A robot hand closes a row of parallel fingers against a thumb. Two of them have no pivot of their own and ride on two long M3 screws, between spacers 5 mm across flats. Design this finger. Datum: the grip axis, z up, x away from the thumb. The screws pass at (9, -23.5) and (-15.5, -49). The palm's corner lies within 20 mm of the axis, so stay outside that radius. Fully closed, the thumb's rounded end, 3.5 mm in radius, has its centre at (-0.4, -41.7) and must not be touched. The grip servo can press with 3.5 N at the lower screw, and one finger may have to take it all. Users like to add pads, so give them an open 3 mm hole near the bend. A hundred a year, for indoor use.

The two screws and the thumb between them call for a hook. One limb drops from the upper screw, the other runs under the thumb to the lower one, and both are 7 mm wide with round ends. That leaves 1.9 mm round each 3.2 mm hole and gives the spacers a full seat.

The upper end comes no nearer than 21.7 mm to the grip axis, so it passes the palm's corner. The inside of the bend is cut off at a slant and clears the closed thumb by 0.3 mm.

The users' 3 mm hole at (5.7, -45) makes the weakest section. The bend is about 6.3 mm wide there, and 3.5 N at no more than 22 mm gives at most 77 N mm, or little over 4 MPa with the hole taken out. Acrylic of 3 mm bears that easily. The laser cuts the hook and its holes in one pass.

The part in build123d (millimetres):

```python
"""Short finger, drawn flat with the grip axis at the origin: the brief's z is y here, and the thickness runs along z."""

import math
from build123d import *

T = 3                                   # every plate
M3_HOLE = 3.2
SPARE_HOLE = 3                          # open holes for further fittings
FINGER_W = 7
FINGER_HEAD = 12.5
KNUCKLE, FINGER_MID, FINGER_TIP = (9, -23.5), (5.7, -45), (-15.5, -49)   # from the grip axis
FINGER_OUT = [(12.5, -43), (2.5, -52.5)]
FINGER_IN = [(1.5, -45.5), (5.5, -40)]


def sin(degrees):
    return math.sin(math.radians(degrees))


def cos(degrees):
    return math.cos(math.radians(degrees))


def finger_outline(long):
    """The hooked finger; a long one runs back into a round head on the grip axis."""
    with BuildSketch() as outline:
        r = FINGER_W / 2
        inner, outer = (KNUCKLE[0] - r, KNUCKLE[1]), (KNUCKLE[0] + r, KNUCKLE[1])
        under, over = (FINGER_TIP[0], FINGER_TIP[1] - r), (FINGER_TIP[0], FINGER_TIP[1] + r)
        with BuildLine():
            Polyline(outer, *FINGER_OUT, under)
            ThreePointArc(under, (FINGER_TIP[0] - r, FINGER_TIP[1]), over)
            Polyline(over, *FINGER_IN, inner)
            if long:
                turn = math.degrees(math.atan2(inner[1], inner[0]) - math.acos(FINGER_HEAD / math.hypot(*inner)))
                tangent = (FINGER_HEAD * cos(turn), FINGER_HEAD * sin(turn))
                Line(inner, tangent)
                ThreePointArc(tangent, (0, FINGER_HEAD), (FINGER_HEAD, 0))
                Line((FINGER_HEAD, 0), outer)
            else:
                ThreePointArc(inner, (KNUCKLE[0], KNUCKLE[1] + r), outer)
        make_face()
        with Locations(KNUCKLE, FINGER_TIP):
            Circle(M3_HOLE / 2, mode=Mode.SUBTRACT)
        with Locations(FINGER_MID):
            Circle(SPARE_HOLE / 2, mode=Mode.SUBTRACT)
    return outline.sketch


with BuildPart() as finger:
    with BuildSketch():
        add(finger_outline(False))
    extrude(amount=T)

result = finger.part
```
